We need the body of a robot's vacuum gripper. It hangs from the robot, houses a level ejector cartridge and carries a suction cup (80 N). Datum: where the ejector axis (x) crosses the vertical cup axis.

- Cartridge: 10.8 mm feed spigot ending at x = −24, its O-ring at −20 made for an 11 mm bore; 16.5 mm sleeve from −10.5, which may grow 1.5 mm toward −x.
- Its holder: M22 × 1, 11 mm long, O-ring 20 × 1.5 on a 20.4 neck, seating at x = 43.
- Cup: G1/2 stud, 11 mm long, O-ring 18 × 2 on an 18.2 neck.
- Air, up to 7 bar: R1/4 elbow at the −x end. Spare feeds at x = −30: G1/4 sideways, G1/8 on top.
- Vacuum switch: G1/4 sideways at x = 0, stud 6.5 mm.
- Plugs for the side and top ports while unused, 7 mm long: G1/4 with O-ring 11 × 1.5 on an 11.4 neck, G1/8 with 8 × 1.5 on an 8.2 neck.
- Robot: four M6 on a 20 mm square, 8 mm pilot, 5 mm dowel at x = −14.

Damp hall. 1,500 a year.

Six ports in five directions have to be machined whatever the blank, so I mill it from 6061-T6 flat bar, one set-up for each face with ports, and anodise it against the damp.

The arms are 28 × 27 mm, which leaves 2.1 mm of wall around the holder's 22.8 mm O-ring seat. A 19 mm chamber takes the sleeve. Its floor at x = −12 leaves the 1.5 mm for growth. The 11 mm H7 feed bore starts with a 60° cone (30° a side) and runs on as the gallery for all three feeds.

The boss is 40 mm across. Its underside lies 25 mm below the axis, so the G1/2 thread, tapped to 14 mm, ends 1.5 mm short of the chamber. Its top is 19.5 mm above; the M6 holes, drilled 11 deep, keep 1.8 mm from the chamber. Flats 33 mm apart put the switch port's face 8.25 mm from the sleeve, enough for the stud. The dowel hole is reamed and left bare, to keep its H7 size.

The model, in CadQuery:

```python
"""Block."""

import math
import cadquery as cq


class Thread:
    def __init__(self, d, pitch, drill):
        self.d, self.pitch, self.drill = d, pitch, drill


class Port:
    def __init__(self, thread, neck_d, seat_d, seat_h, ring, length, tapped, drilled):
        self.thread, self.neck_d, self.seat_d, self.seat_h = thread, neck_d, seat_d, seat_h
        self.ring, self.length, self.tapped, self.drilled = ring, length, tapped, drilled


LEAD_IN = 0.4
EDGE = 0.3
DRILL_POINT = 140
REAMING = 0.2
G18 = Thread(9.728, 0.907, 8.8)  # ISO 228 G1/8
G14 = Thread(13.157, 1.337, 11.8)  # ISO 228 G1/4
G12 = Thread(20.955, 1.814, 19)  # ISO 228 G1/2
M22 = Thread(22, 1, 21)  # ISO 261 M22 x 1
M6 = Thread(6, 1, 5)  # ISO 261 M6
TOP_PORT = Port(G18, neck_d=8.2, seat_d=10.6, seat_h=2.2, ring=(8, 1.5), length=7, tapped=9, drilled=11)
SIDE_PORT = Port(G14, neck_d=11.4, seat_d=13.8, seat_h=2.2, ring=(11, 1.5), length=7, tapped=13, drilled=15.2)
CUP_PORT = Port(G12, neck_d=18.2, seat_d=21.4, seat_h=3, ring=(18, 2), length=11, tapped=14, drilled=22)
HOLDER_PORT = Port(M22, neck_d=20.4, seat_d=22.8, seat_h=2.2, ring=(20, 1.5), length=11, tapped=13, drilled=29)
BLOCK_L, ARM_W, ARM_H = 86, 28, 27
BOSS_D, BOSS_FLATS, BOSS_TOP, BOSS_BOTTOM = 40, 33, 19.5, -25
PAD_L, PAD_R = 28.5, 7
FEED_X = -30  # the two spare feed ports
INLET_TAPPED, INLET_DRILLED = 14, 16.5  # port 1 has the 11 of full thread that an ISO 7-1 R1/4 taper needs, and seals it in the first 6
CHAMBER_D, CHAMBER_X = 19, -12  # vacuum chamber and its floor
NOZZLE_SEAT_D, NOZZLE_SEAT_LEAD = 11, 3  # H7; runs on to port 1 as the feed gallery
FUNNEL = 30  # half angle of the cones that guide the cartridge into chamber and seat
MOUNT_PITCH, MOUNT_TAPPED, MOUNT_DRILLED = 20, 9, 11  # four M6 for the bracket or tool plate of the robot
PILOT_D, PILOT_H = 8, 4  # centres that plate
DOWEL_D, DOWEL_X, DOWEL_REAMED, DOWEL_DRILLED = 5, -14, 6, 7  # H7 and left bare, for an ISO 2338 pin in that plate, which clocks the block
CHAMBER_L = BLOCK_L / 2 - CHAMBER_X
PAD_END = PAD_L / 2 + math.sqrt(PAD_R**2 - (PAD_R - (BOSS_FLATS - ARM_W) / 2) ** 2)
MOUNT_HOLES = [(x * MOUNT_PITCH / 2, y * MOUNT_PITCH / 2) for x, y in ((1, 1), (-1, 1), (-1, -1), (1, -1))]
PORT_1 = cq.Plane((-BLOCK_L / 2, 0, 0), (0, 1, 0), (-1, 0, 0))
PORT_2 = cq.Plane((0, 0, BOSS_BOTTOM), (1, 0, 0), (0, 0, -1))
PORT_3 = cq.Plane((BLOCK_L / 2, 0, 0), (0, 1, 0), (1, 0, 0))
TOP_FACE = cq.Plane((FEED_X, 0, ARM_H / 2), (1, 0, 0), (0, 0, 1))
SIDE_FACES = [cq.Plane(at, (1, 0, 0), (0, -1, 0)) for at in ((FEED_X, -ARM_W / 2, 0), (0, -BOSS_FLATS / 2, 0))]


def slope(angle):
    return math.tan(math.radians(angle))


def turned(corners):
    """A solid turned about Z from (radius, height) corners."""
    return cq.Workplane("XZ").polyline(corners).close().revolve(360, (0, 0), (0, 1))


def drill_point(d):
    return d / 2 / slope(DRILL_POINT / 2)


def funnel_l(wide_d, narrow_d):
    return (wide_d - narrow_d) / 2 / slope(FUNNEL)


def mouth(d):
    return [(0, 0), (d / 2 + LEAD_IN, 0), (d / 2, -LEAD_IN)]


def tapped_hole(thread, tapped, drilled):
    """Corners of a tapped hole from the thread's end to the drill's point; its mouth is at height 0."""
    core = thread.drill / 2
    return [(thread.d / 2, -tapped), (core, -tapped), (core, -drilled), (0, -drilled - drill_point(thread.drill))]


def port_hole(port):
    seat = [(port.seat_d / 2, -port.seat_h), (port.thread.d / 2, -port.seat_h)]
    return mouth(port.seat_d) + seat + tapped_hole(port.thread, port.tapped, port.drilled)


def top(x, y):
    return cq.Plane((x, y, BOSS_TOP), (1, 0, 0), (0, 0, 1))


seat = NOZZLE_SEAT_D / 2
chamber = [(0, 0), (M22.drill / 2, 0), (M22.drill / 2, -HOLDER_PORT.drilled), (CHAMBER_D / 2, -HOLDER_PORT.drilled - funnel_l(M22.drill, CHAMBER_D)),
           (CHAMBER_D / 2, -CHAMBER_L), (seat + NOZZLE_SEAT_LEAD * slope(FUNNEL), -CHAMBER_L), (seat, -CHAMBER_L - NOZZLE_SEAT_LEAD), (seat, -BLOCK_L), (0, -BLOCK_L)]
drilled = DOWEL_D - REAMING
dowel = [(DOWEL_D / 2, -DOWEL_REAMED), (drilled / 2, -DOWEL_REAMED), (drilled / 2, -DOWEL_DRILLED), (0, -DOWEL_DRILLED - drill_point(drilled))]
bores = [
    (PORT_3, chamber),
    (PORT_3, port_hole(HOLDER_PORT)),
    (PORT_1, mouth(G14.d) + tapped_hole(G14, INLET_TAPPED, INLET_DRILLED)),
    (PORT_2, port_hole(CUP_PORT)),
    (TOP_FACE, port_hole(TOP_PORT)),
    *((face, port_hole(SIDE_PORT)) for face in SIDE_FACES),
    *((top(x, y), mouth(M6.d) + tapped_hole(M6, MOUNT_TAPPED, MOUNT_DRILLED)) for x, y in MOUNT_HOLES),
    (top(0, 0), mouth(PILOT_D) + [(PILOT_D / 2, -PILOT_H), (0, -PILOT_H)]),
    (top(DOWEL_X, 0), mouth(DOWEL_D) + dowel),
]

# Arms
arms = cq.Workplane("XY").box(BLOCK_L, ARM_W, ARM_H).edges().chamfer(EDGE)
boss = (
    cq.Workplane("XY", origin=(0, 0, BOSS_BOTTOM))
    .circle(BOSS_D / 2)
    .extrude(BOSS_TOP - BOSS_BOTTOM)
    .intersect(cq.Workplane("XY").box(BLOCK_L, BOSS_FLATS, 4 * BOSS_D))
    .faces("|Z")
    .edges()
    .chamfer(EDGE)
)
# The flats run on into the arms and blend out
blends = (
    cq.Workplane("XY")
    .rarray(2 * PAD_END, ARM_W + 2 * PAD_R, 2, 2)
    .circle(PAD_R)
    .extrude(ARM_H, both=True)
)
pad = cq.Workplane("XY").box(2 * PAD_END, BOSS_FLATS, ARM_H).cut(blends)
block = arms.union(boss).union(pad)
# Chamber, ports and robot mount
for face, corners in bores:
    block = block.cut(cq.Workplane(obj=turned(corners).val().moved(cq.Location(face))))

result = block
```
